- Soft link between a mower's floating body and one of its four fixed posts, so that a bump moves the body and can be sensed.
- Datum: the post's axis; the mower drives forward.
- Post: an 11 mm sleeve, with 4.4 mm of height between its shoulders.
- Body: a slot 22 mm wide and 4.1 mm deep with round ends, 11 mm behind the axis and 20.7 mm ahead of it.
- In a bump the slot's front end comes 8 mm closer to the post; on the rebound the body goes 2.5 mm the other way.
- Force for each: 3 to 6 N at 3 mm, not solid before 8 mm, and a slight push forward at rest.
- Rain, dirt, summer and winter. 400,000 a year.

Solid rubber in this slot would be far too stiff, and a hollow loop of it would jam. With a 9 mm hole and a 3.3 mm wall, a loop spreads to about 20 mm as it flattens, but at 8 mm the slot's round end leaves only 16 mm where it folds. Two smaller loops in line, with 4.4 mm holes and 2.3 mm walls, fold to less than 12 mm. But beside the axis they then lie four walls deep, which takes 9.2 mm where about 8 mm is left between sleeve and slot. So the damper is closed-cell EPDM sponge, which loses volume when squeezed and hardly spreads. Its front is a solid nose, 12 mm wide and rounded to follow the slot's end.

The sponge is grade 2A4 of ASTM D1056, which takes 0.09 to 0.12 MPa to squeeze by 25%. From the sleeve to its tip the nose is 15.8 mm long, 0.6 mm more than the slot leaves it, so it holds the body forward with about 0.7 N. At 3 mm it is squeezed by 3.6 mm, or 23%. On 12 × 4 = 48 mm² that takes 23/25 × 48 × 0.09 to 0.12 = 4.0 to 5.3 N.

At 8 mm it is squeezed by 8.6 mm, or 54%. About a quarter of the sponge is rubber, so the 46% that is left still holds air and the nose is not solid. The air presses with 0.1 × 0.54 / (0.46 − 0.25) = 0.26 MPa, and with the rubber's share the nose takes about 15 N.

Sponge tires sooner than solid rubber, and a lasting set of 0.6 mm would use up the push at rest. How many bumps it stands is still to be tested.

Two lobes at the rear seat the body round the post; those at the sides stand 0.9 mm clear of the slot and only limit its sway, softly, as they are sponge too. The 10.7 mm bore grips the sleeve. The outline is flat throughout, so a steel-rule die cuts it from 4 mm sponge sheet without a rubber mould.

CAD program (CadQuery, mm):

```python
"""Damper."""

import math
import cadquery as cq

SLOT_R = 11
WELL_LOW = 3.5
DAMPER_T = 4
DAMPER_BORE = 10.7
NOSE_W = 12
NOSE_TIP = 21.3


def polar(r, angle, about=(0, 0)):
    return about[0] + r * math.cos(math.radians(angle)), about[1] + r * math.sin(math.radians(angle))


def damper_plan():
    """x and y of its corners: two lobes behind that seat the body, one to each side, and the nose ahead, which follows the slot's round end."""
    r = NOSE_W / 2
    lobes = [polar(radius, a + turn) for a, tip in ((300, SLOT_R + 0.2), (360, SLOT_R - 0.7)) for radius, turn in ((8.4, -20), (tip, -10), (tip, 10), (8.4, 20))]
    half = [*lobes, (r, 6), (r, NOSE_TIP - 1.8), (r / 2, NOSE_TIP)]
    return half + [(-x, y) for x, y in reversed(half)]


# In closed-cell EPDM sponge its nose hardly spreads when squeezed, so the slot's round end can't jam it.
# The four hold the body forward with 3 N; about 19 N push it the 3 mm that count as a collision, and about 60 N all 8.
damper = (
    cq.Workplane("XY", origin=(0, 0, WELL_LOW))
    .polyline(damper_plan())
    .close()
    .extrude(DAMPER_T)
)
damper = damper.edges("|Z").filter(lambda e: e.Center().y < 6.5).fillet(1)
damper = damper.edges("|Z").filter(lambda e: abs(e.Center().y - (NOSE_TIP - 1.8)) < 0.01).fillet(0.8)
damper = damper.edges("|Z").edges(">Y").fillet(SLOT_R - 1)
damper = damper.faces(">Z").workplane(origin=(0, 0, 0)).hole(DAMPER_BORE)

result = damper
```
